This part holds the outer bearing of a wheel shaft on the side of a square tube. z = 0 is the tube's outer face, on the shaft's axis, and points to the wheel.

- Tube: 25.4 mm high, with a 19.15 mm bore on the axis and a 1.02 mm wall.
- Bearing: 8 × 22 × 7 mm, its outer face at z = 10.1. It takes up to 250 N radially and the wheel's inward thrust.
- Two #10 socket screws pass above and below the tube, 25.4 mm from the axis at 45 degrees, on either diagonal. Each runs in a 6.35 mm steel sleeve that ends at z = 3.0; the head must squeeze this part, the tube and the gearbox housing behind it by 0.2 mm in all before it meets the sleeve. When a wheel jams, the sleeves also bring in the gearbox's 8.8 N m about the shaft, which this part must pass to the tube.
- The wheel's rollers turn around it and leave a radius of 32 mm free.
- Indoors, dusty; 4,000 a year.

Four thousand a year with this many seats and holes suits a moulding, in PA6-GF30. The block is 48 mm square and straddles the tube: two jaws reach 12.7 mm back over it, 25.8 mm apart at the mouth, and keep block and gearbox from turning. A 19.05 mm pilot, 1.8 mm long, enters the bore.

The bearing goes in from the wheel side against a shoulder, which takes the inward thrust. A 15 mm hole in the shoulder clears the inner ring. Moulding can't hold a press fit, so the seat is bored afterwards to 21.94 mm. The radial load presses it with only 250 / (22 × 7) = 1.6 MPa.

The screw heads seat at z = 3.2, sunk in counterbores, and four holes serve either diagonal. Pockets thin the jaws and the floor, but leave a land over each of the tube's top and bottom walls, where the clamp bears. The outer face curves back at the sides, away from the rollers.

The model, in CadQuery:

```python
"""Bearing block. Straddles the outer half of the rail, the square tube, and carries the wheel bearing.

Here z = 0 is the tube's inner face, so each z is 25.4 more than in the brief.
"""

import math
import cadquery as cq

TUBE = 25.4
WALL = 2.5
DRAFT = 1
LEAST_DRAFT = 0.6
LEAD_IN = 0.3
POCKET_CORNER = 0.8
BEARING_608 = (8, 22, 7, 12.5)
BEARING_PRESS = 0.06
HOUSING_LENGTH = 17
BOLT_RADIUS = 25.4
PILOT = 19.05
STACK_ANGLE = 45
MOUNT_NOTCH_DEPTH = 7.3
BLOCK, BLOCK_CORNER, BLOCK_FACE_Z, BLOCK_EDGE_Z, BLOCK_FLAT = 48, 5, 35.5, 30, 24
BLOCK_EDGE, CHANNEL = 1, 25.8
BLOCK_PILOT_LENGTH, BLOCK_BORE = 1.8, 15
MOUNT_SLEEVE_LENGTH = 38.1
MOUNT_HOLE = 6.45
MOUNT_NUT_Z = MOUNT_NOTCH_DEPTH - HOUSING_LENGTH
MOUNT_SQUEEZE = 0.2
BOLT_SEAT, BOLT_SEAT_Z = 8.4, MOUNT_NUT_Z + MOUNT_SLEEVE_LENGTH + MOUNT_SQUEEZE
JAW_POCKET, JAW_POCKET_Y = (25, 6.6), 18.3
FLOOR_POCKET = (43, 22.6)  # leaves a land along each of the rail's two loaded walls


def slope(length, angle=DRAFT):
    return length * math.tan(math.radians(angle))


def rail_channel():
    return cq.Workplane("XY", origin=(0, 0, TUBE / 2)).rect(3 * BLOCK, CHANNEL).extrude(TUBE / 2, taper=LEAST_DRAFT)


def arch(drop=0.0):
    """The block seen from above: its outer face curves back to clear the rollers."""
    half, face, edge = BLOCK / 2 + 1, BLOCK_FACE_Z - drop, BLOCK_EDGE_Z - drop
    flat = BLOCK_FLAT / 2
    # each arc leaves the flat tangentially
    run, fall = half - flat, face - edge
    radius, angle = (run**2 + fall**2) / (2 * fall), math.atan2(fall, run)
    mid_x, mid_z = flat + radius * math.sin(angle), face - radius * (1 - math.cos(angle))
    return (
        cq.Workplane("XZ")
        .moveTo(-half, 0)
        .lineTo(-half, edge)
        .threePointArc((-mid_x, mid_z), (-flat, face))
        .lineTo(flat, face)
        .threePointArc((mid_x, mid_z), (half, edge))
        .lineTo(half, 0)
        .close()
        .extrude(BLOCK, both=True)
    )


def block_coring():
    """A pocket in each jaw, and one to each side of the bearing."""
    jaws = (
        cq.Workplane("XY", origin=(0, 0, TUBE / 2))
        .sketch()
        .push([(0, -JAW_POCKET_Y), (0, JAW_POCKET_Y)])
        .rect(*JAW_POCKET)
        .reset()
        .vertices()
        .fillet(1.5)
        .finalize()
        .extrude(BLOCK_FACE_Z - TUBE / 2, taper=DRAFT)
    )
    length, width = FLOOR_POCKET
    floor = (
        cq.Workplane("XY", origin=(0, 0, TUBE))
        .sketch()
        .push([(-length / 4, 0)])
        .rect(length / 2, width)
        .reset()
        .circle(BEARING_608[1] / 2 + WALL, mode="s")
        .vertices()
        .fillet(POCKET_CORNER)
        .finalize()
        .extrude(BLOCK_FACE_Z - TUBE, taper=DRAFT)
    )
    return jaws.union(floor).union(floor.mirror("YZ")).intersect(arch(WALL))


base = TUBE / 2
block = (
    cq.Workplane("XY", origin=(0, 0, base))
    .sketch()
    .rect(BLOCK, BLOCK)
    .vertices()
    .fillet(BLOCK_CORNER)
    .finalize()
    .extrude(BLOCK_FACE_Z - base, taper=DRAFT)
    .intersect(arch())
)
block = (
    block.edges()
    .filter(lambda edge: edge.BoundingBox().zmin > TUBE and max(abs(edge.Center().x), abs(edge.Center().y)) > BLOCK / 2 - BLOCK_CORNER)
    .fillet(BLOCK_EDGE)
)

# channel for the rail, and the pilot that enters its axle bore
pilot = (
    cq.Workplane("XY", origin=(0, 0, TUBE))
    .circle(PILOT / 2)
    .extrude(-BLOCK_PILOT_LENGTH)
    .faces("<Z")
    .chamfer(LEAD_IN)
)
block = block.cut(rail_channel()).union(pilot).cut(block_coring())

# bearing seat and bolt holes for either diagonal
seat_radius, seat_floor = (BEARING_608[1] - BEARING_PRESS) / 2, BLOCK_FACE_Z - BEARING_608[2]
seat = (
    cq.Workplane("XZ")
    .polyline([
        (0, BLOCK_FACE_Z),
        (seat_radius + LEAD_IN, BLOCK_FACE_Z),
        (seat_radius, BLOCK_FACE_Z - LEAD_IN),
        (seat_radius, seat_floor),
        (0, seat_floor),
    ])
    .close()
    .revolve(360, (0, 0, 0), (0, 1, 0))
)
bore = cq.Workplane("XY").circle(BLOCK_BORE / 2).extrude(BLOCK_FACE_Z)
shank = cq.Solid.makeCone(
    MOUNT_HOLE / 2 + slope(BOLT_SEAT_Z - base, LEAST_DRAFT), MOUNT_HOLE / 2, BOLT_SEAT_Z - base, pnt=cq.Vector(0, 0, base)
)
lead_in = cq.Solid.makeCone(MOUNT_HOLE / 2 + 2 * LEAD_IN, MOUNT_HOLE / 2, 2 * LEAD_IN, pnt=cq.Vector(0, 0, base))
bolt_seat = cq.Solid.makeCone(BOLT_SEAT / 2, BOLT_SEAT / 2 + slope(TUBE), TUBE, pnt=cq.Vector(0, 0, BOLT_SEAT_Z))
bolt_hole = shank.fuse(lead_in, bolt_seat)
bolt_holes = (
    cq.Workplane("XY")
    .polarArray(BOLT_RADIUS, STACK_ANGLE, 360, 4)
    .eachpoint(lambda loc: bolt_hole.moved(loc))
)

result = block.cut(seat).cut(bore).cut(bolt_holes)
```
